- The outer surface of a UAV's right aileron, glued over small nylon ribs.
- Span: 1,024 to 1,767 mm from the aircraft's centreline. It turns 20° each way.
- Datum for the section: the hinge axis. The wing's rear web stands 9 mm ahead of it. The wing tip beside it has its trailing edge 65 mm behind, 1.3 thick.
- Three hinge lugs, 2 thick and 8 high, enter from the front at 1,134, 1,344 and 1,664 out.
- At each lug a rib, 10 wide, is glued into the skin. Its own slot for the lug is 4 wide.
- A control horn, 2 thick, enters from below at 1,415, from 9.5 to 24.5 behind the axis.
- Servo torque: up to 1.05 N m at the horn.
- It must stay free 35 K above and below building temperature. The wing grows about 0.07 mm per metre and kelvin less.
- 12 a year.

One sheet can make the whole skin: laser-cut flat, bent hot round the nose and glued along the trailing edge. That leaves one seam and needs no mould, only a round bar of about 14 mm to bend the nose over. ABS of 0.6 mm is enough. The closed section encloses about 575 mm², so full servo torque gives 1,050 / (2 × 575 × 0.6) = 1.5 MPa. The lug slots cut this section open, and there the glued ribs carry the torque across.

The nose is an arc of 7.5 mm radius about the hinge axis, so the 1.5 mm gap to the web stays the same at every angle. Flat flanks run back to an edge 1.3 mm thick, the same as the wing tip's.

Over 35 K the outer hinges, 530 mm apart, shift by 530 × 0.00007 × 35 = 1.3 mm. Shared between the two ends, that is about 0.65 mm each. Each lug slot is 4.4 mm wide, which gives 1.2 mm a side. The rib's 4 mm slot leaves 1 mm a side, which is still enough. The horn is fixed, so its slot is only 2.4 mm wide and cuts the lower flank alone.

The part in build123d (millimetres):

```python
"""Right aileron skin."""

import math
from build123d import *

LEFT, RIGHT = 1, -1
SIDES = {LEFT: "Left", RIGHT: "Right"}
BOND = 0.2
FIT = 0.1  # play a side of a tab in its slot
ROOT = 97
WING_RIBS = [(ROOT, 6), (230, 6), (370, 6), (560, 3), (760, 3), (940, 3), (1130, 3), (1340, 3), (1660, 3)]  # y, thickness
SURFACE_R, SURFACE_CHORD, SURFACE_SKIN, SURFACE_TE = 7.5, 65, 0.6, 0.65
WEDGE = math.degrees(math.asin((SURFACE_R - SURFACE_TE) / SURFACE_CHORD))
SURFACES = {"flap": dict(span=(100, 1020), ribs=(1, 3, 5), horn=630, travel=(-40, 0), pose=-40),
            "aileron": dict(span=(1024, 1767), ribs=(6, 7, 8), horn=1415, travel=(-20, 20), pose=0)}
LUG_T = 2
LUG_SLOT = 4
HORN_T = 2
HORN_TANG = (-24.5, -9.5)
HORN_SLOT, SKIN_SLOT_X = (HORN_TANG[0] - 0.5, HORN_TANG[1] + 0.5), -2
TAIL_RIBS = (150, 350)
TAIL_RIB_T = 3
ELEVATOR_HALF, ELEVATOR_HORN = 398, -110


def sin(angle):
    return math.sin(math.radians(angle))


def cos(angle):
    return math.cos(math.radians(angle))


def block(xs, ys, zs, mode=Mode.ADD):
    """A box between these limits in the part that is being built."""
    with Locations(tuple(sum(v) / 2 for v in (xs, ys, zs))):
        Box(*(abs(v[1] - v[0]) for v in (xs, ys, zs)), mode=mode)


def about(middle, width):
    return middle - width / 2, middle + width / 2


def lug_y(y, thickness):
    """A hinge lug is bonded to the outer face of its rib."""
    return y + thickness + FIT / 2 + LUG_T / 2


def surface_stations(kind, side=LEFT):
    """Span, hinges and horn of a flap, an aileron or the elevator, in y."""
    if kind == "elevator":
        return (-ELEVATOR_HALF, ELEVATOR_HALF), [s * lug_y(y, TAIL_RIB_T) for s in SIDES for y in TAIL_RIBS], ELEVATOR_HORN
    surface = SURFACES[kind]
    return sorted(side * y for y in surface["span"]), [side * lug_y(*WING_RIBS[k]) for k in surface["ribs"]], side * surface["horn"]


kind = "aileron"
side = RIGHT

span, hinges, horn = surface_stations(kind, side)
flank = math.sqrt(SURFACE_CHORD ** 2 - (SURFACE_R - SURFACE_TE) ** 2)
with BuildPart() as skin:
    with BuildSketch(Plane.XZ.offset(-span[1])):
        with BuildLine():
            ends = []
            for r in (SURFACE_R, SURFACE_R - SURFACE_SKIN):
                x, z = -r * sin(WEDGE), r * cos(WEDGE)
                ThreePointArc((x, -z), (r, 0), (x, z))
                ends.append([Line((x, s * z), (x - flank * cos(WEDGE), s * (z - flank * sin(WEDGE)))) @ 1 for s in (1, -1)])
            for outer, inner in zip(*ends):
                Line(outer, inner)
        make_face()
    extrude(amount=span[1] - span[0])
    for y in hinges:
        block((SKIN_SLOT_X, SURFACE_R + 1), about(y, LUG_SLOT + 2 * BOND), (-10, 10), Mode.SUBTRACT)
    block(HORN_SLOT, about(horn, HORN_T + 2 * BOND), (-10, 0), Mode.SUBTRACT)

result = skin.part
```
